- Insulation and housing of a voltage transformer: two elements connected in V for three phases, 12 kV class, 75 kV impulse.
- Datum: the centre of the underside; x to the right, y to the rear, z up.
- Cast in: two cores, 60 mm thick, at x = ±82, from z = 20 to 160. Their primary coils, 140 mm across and 60 mm long, lie along y at z = 140. Inside these, in bores of 108 mm, lie the secondary coils: 84 mm wide, 64 mm high and 80 mm long, with corners rounded to 12 mm.
- Four leads of one shape join the coils' ends to three fuse contacts, 26 mm in diameter.
- Fuses, 25 × 195 mm, are changed from the front. Each sits in a screened elbow that grips a cone: 50 mm at y = -120, 44 mm at y = -170.
- A terminal block sits in the front at z = 20.
- Steel base below, with holes at x = ±140, y = ±80 that widen downward from 12 to 20 mm.
- Room: 596 mm wide, a wall at y = 150.
- Damp air. 600 a year.

Thousands of fine turns at high voltage must be filled without bubbles, since a void would discharge and erode. Hence epoxy, cast under vacuum round both elements at once.

The block is 340 × 220 × 220 mm. Over the coils this leaves 220 - (140 + 70) = 10 mm of resin, or 7.5 kV/mm at 75 kV, and 18 mm at the sides. The outside needs a semiconducting coat.

The thinnest resin lies inside. A secondary's corners reach 48 mm from the coils' axis and the primary's bore begins at 54 mm, which leaves 6 mm, or 12.5 kV/mm. The coils must be held concentric in the mould: 1 mm off centre makes it 15 kV/mm.

Floating beside the primaries, the cores would charge and discharge. So one copper strip, 10 × 0.5 mm, earths each core, from its underside through the 20 mm of resin to the steel base. The strip's two feet, 10 mm long, point to the rear. Before casting, one is soldered to the base, then the other to the core, where an iron reaches it from behind.

Three fuse barrels lie along the top at x = -164, 0 and 164, 82 mm above the coils' axes. Seen from the front, each is then at 45° from its coil, so one lead shape serves all four places. The middle barrel is shared by both elements, which makes the V connection.

The barrels are 60 mm across. All three open forward and end in the elbows' cones; one slide of the mould forms them. If the bores were parallel for their 257 mm, the shrinking resin would grip the slide's cores. So they have half a degree of draft a side: 26 mm at the contacts, 30.5 mm at the mouths. That leaves 17 mm of resin round a fuse's rear end and 15 mm round its front end. Resin plugs in the base's widening holes hold the casting down.

The part in FreeCAD (millimetres):

```python
"""VT body."""

import FreeCAD as App
import Part
from FreeCAD import Vector
from math import dist

X, Y, Z = Vector(1, 0, 0), Vector(0, 1, 0), Vector(0, 0, 1)
FORE = Vector(0, -1, 0)
BASE_T = 10
VT_BODY = (340, 220, 220)
VT_ELEMENTS = (-82, 82)
VT_COIL_Z = 140
VT_BARRELS = [(x, 222) for x in (-164, 0, 164)]
FUSE = (25, 195)


def rounded_box(low, high, axis, r):
    """A box between two corners, with its four edges along the axis rounded."""
    size = high - low
    box = Part.makeBox(size.x, size.y, size.z, low)
    edges = [e for e in box.Edges if abs(e.tangentAt(e.FirstParameter).dot(axis)) > 0.99]
    return box.makeFillet(r, edges)


def strip(start, corner, end, t, r, width):
    """Sheet with one square bend, extruded along x. The points follow the outside face; r is the inside radius."""
    a = (corner - start).normalize()
    b = (end - corner).normalize()
    centre = corner + (b - a) * (r + t)
    middle = (a - b).normalize()
    outside = [centre - b * (r + t), centre + middle * (r + t), centre + a * (r + t)]
    inside = [centre + a * r, centre + middle * r, centre - b * r]
    section = [
        Part.LineSegment(start, outside[0]),
        Part.Arc(*outside),
        Part.LineSegment(outside[2], end),
        Part.LineSegment(end, end - a * t),
        Part.LineSegment(end - a * t, inside[0]),
        Part.Arc(*inside),
        Part.LineSegment(inside[2], start + b * t),
        Part.LineSegment(start + b * t, start),
    ]
    wire = Part.Wire([s.toShape() for s in section])
    return Part.Face(wire).extrude(Vector(width, 0, 0))


LEAD_OUT = 8  # sleeve over the secondary leads
VT_TERMINALS = [(x, 20) for x in range(-45, 46, 18)]
VT_ANCHORS = [(x, y) for x in (-140, 140) for y in (-80, 80)]


def anchors(spots):
    """Countersunk holes in a base, which the resin fills."""
    shapes = []
    for x, y in spots:
        shapes.append(Part.makeCylinder(6, BASE_T - 4, Vector(x, y, 4 - BASE_T)))
        shapes.append(Part.makeCone(10, 6, 4, Vector(x, y, -BASE_T)))
    return shapes


def terminal_block(spots, face):
    """Three quarters sunk in the resin, whose face is on y = face."""
    (left, z), (right, _) = spots[0], spots[-1]
    return rounded_box(Vector(left - 10, face - 6, z - 9), Vector(right + 10, face + 18, z + 9), Y, 2)


VT_SECONDARY, VT_PRIMARY, VT_CORE_Z, BARREL_END = (12, 80), (140, 108, 60), VT_COIL_Z - 50, 120


def vt_core(x):
    """60 x 40 of wound strip: 0.62 V a turn at 1.2 T."""
    outside = rounded_box(Vector(x - 30, -87, VT_CORE_Z - 70), Vector(x + 30, 87, VT_CORE_Z + 70), X, 45)
    window = rounded_box(Vector(x - 30, -47, VT_CORE_Z - 30), Vector(x + 30, 47, VT_CORE_Z + 30), X, 5)
    return outside.cut(window)


def vt_earth(x):
    """Copper strip, 10 x 0.5, from a core's underside to the steel base; its two feet point to the rear."""
    high, low = VT_CORE_Z - 70, Vector(x - 5, 30, 0)
    return Part.makeBox(10, 10, high, low).cut(Part.makeBox(10, 9.5, high - 1, low + Vector(0, 0.5, 0.5)))


def vt_secondary(x):
    build, length = VT_SECONDARY
    corner = Vector(30 + build, length / 2, 20 + build)
    middle = Vector(x, 0, VT_COIL_Z)
    outside = rounded_box(middle - corner, middle + corner, Y, build)
    return outside.cut(Part.makeBox(60, length, 40, Vector(x - 30, -length / 2, VT_COIL_Z - 20)))


def vt_primary(x):
    outside, inside, length = VT_PRIMARY
    end = Vector(x, -length / 2, VT_COIL_Z)
    return Part.makeCylinder(outside / 2, length, end, Y).cut(Part.makeCylinder(inside / 2, length, end, Y))


FUSE_FRONT = 12 - BARREL_END
FUSE_CONE = (50, 44, 50)
FUSE_MOUTH = 30.5  # half a degree of draft a side frees the slide's cores
VT_LEADS = [(x, lean) for x in VT_ELEMENTS for lean in (-45, 45)]


def make_vt_lead():
    """From a primary's end to a fuse contact; the coil's axis on y."""
    y, reach = FUSE_FRONT + FUSE[1] + 12, dist((VT_ELEMENTS[0], VT_COIL_Z), VT_BARRELS[0]) - 3
    return strip(Vector(-1.5, VT_PRIMARY[2] / 2, 60), Vector(-1.5, y, 60), Vector(-1.5, y, reach), 2, 6, 3)


def make_vt_terminals():
    face, limb = -VT_BODY[1] / 2, VT_ELEMENTS[1] - 30 - VT_SECONDARY[0] / 2
    shapes = [terminal_block(VT_TERMINALS, face)]
    fused = [(x, z + 20) for x, z in (VT_TERMINALS[k] for k in (0, 2, 3))]  # 4 A in a, c and L; b and N are earthed
    shapes.append(rounded_box(
        Vector(fused[0][0] - 10, face - 6, fused[0][1] - 14),
        Vector(fused[-1][0] + 10, face + 18, fused[0][1] + 9), Y, 2))
    top = VT_COIL_Z + LEAD_OUT / 2
    for x in (-limb, limb):
        low = x - LEAD_OUT / 2
        shapes.append(strip(
            Vector(low, -VT_SECONDARY[1] / 2, top),
            Vector(low, face + 8, top),
            Vector(low, face + 8, VT_TERMINALS[0][1]), LEAD_OUT, LEAD_OUT, LEAD_OUT))
    return shapes


def make_vt_body():
    w, deep, high = VT_BODY
    piece = rounded_box(Vector(-w / 2, -deep / 2, 0), Vector(w / 2, deep / 2, high), Z, 15)
    barrels = []
    for u, v in VT_BARRELS:
        front = Vector(u, -BARREL_END, v)
        barrels.append(Part.makeCylinder(30, 2 * BARREL_END, front, Y))
        barrels.append(Part.makeCone(FUSE_CONE[0] / 2, FUSE_CONE[1] / 2, FUSE_CONE[2], front, FORE))
    piece = piece.multiFuse(barrels).removeSplitter()

    cavities = []
    start, contact, bore = -BARREL_END - FUSE_CONE[2], FUSE_FRONT + FUSE[1], (FUSE[0] + 1) / 2
    for u, v in VT_BARRELS:
        cavities.append(Part.makeCone(FUSE_MOUTH / 2, bore, contact - start, Vector(u, start, v), Y))
        cavities.append(Part.makeCylinder(bore, 10, Vector(u, contact, v), Y))
    for x in VT_ELEMENTS:
        cavities += [vt_core(x), vt_secondary(x), vt_primary(x), vt_earth(x)]
    lead = make_vt_lead()
    for x, lean in VT_LEADS:
        at = App.Placement(Vector(x, 0, VT_COIL_Z), App.Rotation(Y, lean))
        cavities.append(lead.transformed(at.toMatrix()))
    cavities += make_vt_terminals()
    for cavity in cavities:
        piece = piece.cut(cavity)

    return piece.multiFuse(anchors(VT_ANCHORS)).removeSplitter()


result = make_vt_body()
Part.show(result)
```
